- Shows the operator of a switchgear panel the steps for moving its truck, at the door where the crank goes in.
- Carries a printed field 120 mm wide and 200 mm high, on a yellow ground.
- Sits on the outside of a powder-coated steel door. Measured from the door's upper left corner, the free flat field runs from 4 to 145 mm across and from 14 to 336 mm down. A title plate lies above it.
- The door is part of an IP4X enclosure and gets no further holes.
- Indoors, −5 to 40 °C, damp at times; wiped with a cloth.
- No load but its own weight.
- One per panel, 300 a year.

A text field of 120 × 200 mm needs a flat, yellow carrier that stays on without holes in the door. I cut it by laser from 1 mm acrylic coloured right through, so a scratch or a cut edge stays yellow.

The plate measures 130 × 210 mm, which leaves a 5 mm margin round the print and fits the free field.

It is glued over its whole back. At 130 × 210 × 1 mm it weighs only about 32 g, so weight does not decide the glue, but temperature does. Acrylic grows more than steel by about 58 millionths per kelvin: 210 × 0.000058 × 45 K ≈ 0.55 mm over the length. The adhesive must therefore be a soft layer that can shear by half of that at each end.

The corners have a radius of 2 mm, so a cleaning cloth does not catch on a sharp tip and lift it.

CAD program (FreeCAD, mm):

```python
"""Instruction plate. The origin is the middle of its back, not the door's corner; y points up and z away from the door."""

import FreeCAD as App
import Part
from FreeCAD import Vector

ORDERS = (130, 210)

t = 1

plate = Part.makeBox(ORDERS[0], ORDERS[1], t, Vector(-ORDERS[0] / 2, -ORDERS[1] / 2, 0))
corners = [e for e in plate.Edges if e.BoundBox.ZLength > t / 2]
plate = plate.makeFillet(2, corners)

result = plate
Part.show(result)
```
